A toy quadcopter's blue canopy wants a contrasting white, wing-shaped emblem that stands proud of it and survives being picked at by children.

Datum: the deck's top at the craft's centre, nose to -y. The ABS canopy is 1.0 mm thick and crowned. Its centre line is at z 6.9 at y -12, 7.5 at y 0 and 7.4 at y 12, with radii across of 29, 29 and 32 mm. It has three 1.42 mm through holes, at (0, -1.2) and (±7.2, -8.0).

Keep clear of three things on the canopy. The raised hood's rear edge runs through (0, -5.2), (4.9, -9.8) and (10.9, -15.6), mirrored. The side flares begin on a line from (6.2, -0.6) to (11.6, -8.2), mirrored. The power button's slit starts at y 11.7. Stand no more than 2 mm above the surface. We need 200,000 a year.

The emblem has to hug a surface curved both ways, so it is moulded with the canopy's own curve on its underside, leaving 0.03 mm for glue. ABS bonds well to the ABS canopy, and a white moulding needs no paint that could be scratched off.

It is 1.0 mm thick, with its upper edges rounded by 0.2 mm so that a fingernail finds little to lift. The front edge follows the hood's rear edge at a small gap. The wings stay clear of the flares, and the tail narrows to a point at y 11.4, short of the button's slit.

Three 1.3 mm pegs drop into the holes with 0.06 mm of play all round. They set position and angle while the glue dries, so the line needs no jig. They reach 0.3 mm past the canopy's inner face, and their ends are tapered to find the holes.

The model, in CadQuery:

```python
"""Crest. The deck's top is at z 30 here, so heights are 30 mm more than from the brief's datum; x and y are the same."""

import cadquery as cq

FINE_BLEND = 0.2
DECK_Z = 30.0
DOME = [(-36, 31.4, 18), (-24, 34.8, 21), (-12, 36.9, 29), (0, 37.5, 29), (12, 37.4, 32), (24, 35.7, 28), (36, 32.9, 24)]
CANOPY_WALL = 1.0
CREST = [[(0, -4.7), (2.1, -6.1), (5.2, -9.4), (8.7, -12.4), (12.1, -15.3)], (12.5, -15.0), (11.2, -12.3), (12.2, -12.7), (10.6, -9.9), (11.7, -10.4), [(10.0, -7.6), (8.5, -5.2), (6.7, -4.0)], (4.6, -2.7),
         [(6.7, -3.0), (4.0, -0.1), (1.5, 2.8)], (0.9, 7.0), (0.4, 11.3), (0, 11.4)]
CREST_T, GLUE_LINE = 1.0, 0.03
CREST_PEGS, PEG_D = [(0, -1.2), (7.2, -8.0), (-7.2, -8.0)], 1.3


def plan(outline, z=0.0):
    """A closed wire at height z from an anticlockwise outline. One that starts and ends on x = 0 is mirrored."""
    runs = [item if isinstance(item, list) else [item] for item in outline]
    if runs[0][0][0] == 0 and runs[-1][-1][0] == 0:
        runs += [[(-x, y) for x, y in reversed(run)] for run in reversed(runs)]
    here = runs[0][0]
    wire = cq.Workplane("XY", origin=(0, 0, z)).moveTo(*here)
    for run in runs:
        if run[0] != here:
            wire = wire.lineTo(*run[0])
        if len(run) > 1:
            wire = wire.spline(run[1:], includeCurrent=True, parameters=list(range(len(run))))
        here = run[-1]
    return wire.close()


def under(rows, lift=0.0, half=26.0):
    """All that lies under a crowned surface."""
    sections = []
    for y, crown, radius in rows:
        drop = half**2 / (2 * radius)
        sections.append(
            cq.Workplane("XZ", origin=(0, y, 0))
            .moveTo(-half, crown + lift - drop)
            .bezier([(0, crown + lift + drop), (half, crown + lift - drop)], includeCurrent=True)
            .lineTo(half, 0)
            .lineTo(-half, 0)
            .close()
            .val()
        )
    return cq.Solid.makeLoft(sections)


dome = under(DOME)


def dome_height(x, y):
    line = cq.Edge.makeLine(cq.Vector(x, y, DECK_Z), cq.Vector(x, y, 50))
    return max(vertex.Z for vertex in line.intersect(dome).Vertices())


crest = (
    plan(CREST, DECK_Z + 1)
    .extrude(9)
    .intersect(cq.Workplane(obj=under(DOME, GLUE_LINE + CREST_T)))
    .faces(">Z")
    .edges()
    .fillet(FINE_BLEND)
    .cut(cq.Workplane(obj=under(DOME, GLUE_LINE)))
)
for x, y in CREST_PEGS:
    peg = (
        cq.Workplane("XZ", origin=(x, y, dome_height(x, y) - CANOPY_WALL - 0.3))
        .polyline([(0, 0), (PEG_D / 2 - 0.2, 0), (PEG_D / 2, 0.3), (PEG_D / 2, CANOPY_WALL + 0.8), (0, CANOPY_WALL + 0.8)])
        .close()
        .revolve(360, (0, 0), (0, 1))
    )
    crest = crest.union(peg)

result = crest
```
